Job: close the top of a ball caster and be the seat on which its 12 mm steel ball turns. The car weighs 190 g, runs at 1 m/s, and puts up to 1 N on the ball.

Heights from the ball's centre:
- +7.2 mm: rim of the plastic cup that holds the ball. Its bore is 12.5 mm there, its outside 15.2 mm, with two ears 4.6 mm wide. Screw holes lie 8.5 mm to either side of the centre.
- +8.4 mm: underside of the circuit board, which clamps this part against the cup.

On the front caster, the four soldered pins of the ultrasonic sensor's socket stick 1.2 mm out of the board. They stand 2.54 mm apart in a row parallel to the line of the screws, 2.8 mm from it toward the middle of the car. The rear caster has none, but we want one part for both, and no wrong way to fit it. That makes 8,000 a year.

The gap between rim and board sets the plate at 1.2 mm. Acetal runs dry on steel, and the quantity suits injection moulding.

A spigot 12.3 mm across and 1.5 mm deep centres the lid in the cup's bore. From it a ring 6.6 mm across reaches down round the ball. Spigot and ring are hollowed together to a radius of 6.03 mm, so the ball bears at its crown and the ring steadies it.

Plate and spigot together would be a lump 2.7 mm thick that sinks as it cools. A dish 1.4 mm deep in the top leaves 1.3 mm, and 1 mm over the ball's crown.

The solder pins get a well 2.8 mm wide and 1.8 mm deep, which leaves 0.6 mm under their tips. There are two wells, one on each side of the screw line, so the lid fits either way round and at either end. The spigot is cut to a cross, so the wells' ends are open below. The screws pass through 2.4 mm holes.

CAD program (CadQuery, mm):

```python
"""Caster lid. The ball's seat. z = 0 is the cup's rim, 7.2 above the ball's centre; z is up."""

from math import radians, tan
import cadquery as cq

DRAFT = 0.75
LEAN = tan(radians(DRAFT))
TYRE_D = 43
AXLE_Z = TYRE_D / 2
MOTOR_H = 10
BOARD_T = 1.6
DECK_Z = AXLE_Z - MOTOR_H / 2
UNDER_Z = DECK_Z - BOARD_T
TAPPING_HOLE = 2.4
CASTER_Y, BALL_D = 46, 12
ROCK = 0.5  # the balls clear the floor by more than the tyres sag, so that these stay loaded
BALL_Z = BALL_D / 2 + ROCK
CUP_D = 15.2
CUP_PLAY = 0.15
LID_T = 1.2
SEAT_D = 6.6
SEAT_WALL = 0.95
SPIGOT_H = 1.5
LID_DISH = 1.4
WELL_W, WELL_DEPTH, WELL_FLOOR_L = 2.8, 1.8, 6.8  # 0.5 clear of the ultrasonic socket's solder joints
CASTER_SCREW_X = 8.5
CUP_EAR_D = 4.6
CUP_TOP = UNDER_Z - LID_T - BALL_Z
PITCH = 2.54
SONAR_Y = -48.4
SONAR_PINS = 4
SONAR_PIN_BACK = 5.2
SONAR_SOCKET_Y = SONAR_Y + SONAR_PIN_BACK
WELL_Y = SONAR_SOCKET_Y + CASTER_Y
CUP_BORE_R = BALL_D / 2 + CUP_PLAY + CUP_TOP * LEAN


def caster_outline(height):
    ears = cq.Workplane("XY").slot2D(2 * CASTER_SCREW_X + CUP_EAR_D, CUP_EAR_D).extrude(height)
    return cq.Workplane("XY").circle(CUP_D / 2).extrude(height).union(ears)


def lid_hollow():
    """The dish, and across it a well for the solder joints of the ultrasonic socket; there are two, so that the lid goes on either way."""
    top = cq.Workplane("XY", origin=(0, 0, LID_T))
    wells = (
        top.pushPoints([(0, -WELL_Y), (0, WELL_Y)])
        .slot2D((SONAR_PINS - 1) * PITCH + WELL_W, WELL_W)
        .extrude(-WELL_DEPTH)
    )
    dish = (
        cq.Workplane("XY", origin=(0, 0, LID_T))
        .circle(CUP_BORE_R - 0.1 - SEAT_WALL)
        .extrude(-LID_DISH)
    )
    return wells.union(dish)


# The spigot is a cross: the wells' ends are open below
corners = (
    cq.Workplane("XY")
    .rarray(WELL_FLOOR_L + CUP_D, 2 * WELL_Y - WELL_W + CUP_D, 2, 2)
    .rect(CUP_D, CUP_D)
    .extrude(-SPIGOT_H)
)
spigot = cq.Workplane("XY").circle(CUP_BORE_R - 0.1).extrude(-SPIGOT_H).cut(corners)

seat = (
    cq.Workplane("XY", origin=(0, 0, -SPIGOT_H))
    .circle(SEAT_D / 2)
    .circle(SEAT_D / 2 - SEAT_WALL)
    .extrude(-CUP_TOP / 2)
)
ball = cq.Workplane("XY", origin=(0, 0, -CUP_TOP)).sphere(BALL_D / 2 + 0.03)
screw_holes = (
    cq.Workplane("XY")
    .pushPoints([(-CASTER_SCREW_X, 0), (CASTER_SCREW_X, 0)])
    .circle(TAPPING_HOLE / 2)
    .extrude(LID_T)
)

result = (
    caster_outline(LID_T)
    .union(spigot)
    .cut(lid_hollow())
    .union(seat)
    .cut(ball)
    .cut(screw_holes)
)
```
